Two sliding bolts in a switchgear cabinet, one for the cable door and one for the breaker truck, must each rise 16 mm while the hand-turned earthing shaft makes half a turn; this part on the shaft lifts one bolt. From the front face of the shaft's bracket, the bolt's plate lies 0.5 to 4.5 mm forward, with a window 42.2 mm high centred 8 mm below the shaft's axis; the 20 mm shaft stays round for 23 mm, and its 8 mm cross hole, upright at rest, is 12.2 mm forward. A bolt weighs less than 0.4 kg, the cabinet's wall is 34 mm to the side that the part swings through, and 1,200 pieces are needed a year for dry indoor use. From 8 mm above the axis upward a 3 mm steel angle lines that wall, and the tail of a rivet in it comes to 25 mm from the axis sideways, its underside 20 mm up.

Half a turn moves an eccentric by twice its throw, so 16 mm of lift needs 8 mm. The disc is 42 mm across, which leaves 0.1 mm above and below it in the bolt's window. On its thin side 21 - 8 - 10 = 3 mm of metal remains round the bore; a 36 mm disc would leave none.

The disc is 5 mm thick. Standing 0.2 mm off the bracket, it covers the whole thickness of the bolt's plate. At mid-swing it reaches 29 mm, 5 mm short of the wall. The angle's lower edge is √(31² + 8²) = 32 mm from the axis, and the rivet's tail √(25² + 20²) = 32 mm, so the disc passes both by 3 mm.

A 30 mm hub in front takes the 8 mm cross pin, which sets the disc's angle on the shaft. The hub ends 19.2 mm from the bracket, still on the round part of the shaft.

Lifting a free bolt takes only a few newtons, so free-cutting steel is enough. Disc, hub and bore are milled in one holding, except the disc's edge where the hub overhangs it by 2 mm; that is cut from the other side.

The model, in build123d:

```python
"""Eccentric. The shaft's axis is z, and z = 0 is the disc's rear face, 0.2 mm in front of the bracket.
z points forward, and y points up while the shaft is at rest."""

from build123d import *

OPERATING_D = 20
ECCENTRIC_D = 42
ECCENTRIC_THROW = 8
PIVOT_L = 5
CUT = Mode.SUBTRACT
WAYS = {"+x": (1, 0, 0), "-x": (-1, 0, 0), "+y": (0, 1, 0), "-y": (0, -1, 0), "+z": (0, 0, 1), "-z": (0, 0, -1)}


def across(axis, at):
    """The sketch plane square to an axis. Its two coordinates are the other axes, in the order x, y, z."""
    return {"x": Plane.YZ.offset(at), "y": Plane.XZ.offset(-at), "z": Plane.XY.offset(at)}[axis]


def discs(diameter, *centres):
    with BuildSketch() as face:
        with Locations(*(centres or [(0, 0)])):
            Circle(diameter / 2)
    return face.sketch


def prism(sketch, axis, start, end, mode=Mode.ADD):
    """Extrudes a sketch along an axis, from start to end."""
    extrude(across(axis, min(start, end)) * sketch, amount=abs(end - start), dir=WAYS["+" + axis], mode=mode)


def cross_hole(diameter, z, reach=40):
    """For a pin along y through a hub or shaft on z."""
    prism(discs(diameter, (0, z)), "y", -reach, reach, CUT)


ECCENTRIC_PIN = 12

with BuildPart() as eccentric:
    prism(discs(ECCENTRIC_D, (0, -ECCENTRIC_THROW)), "z", 0, PIVOT_L)
    prism(discs(30), "z", PIVOT_L, ECCENTRIC_PIN + 7)
    prism(discs(OPERATING_D), "z", 0, ECCENTRIC_PIN + 7, CUT)
    cross_hole(8, ECCENTRIC_PIN)

result = eccentric.part
```
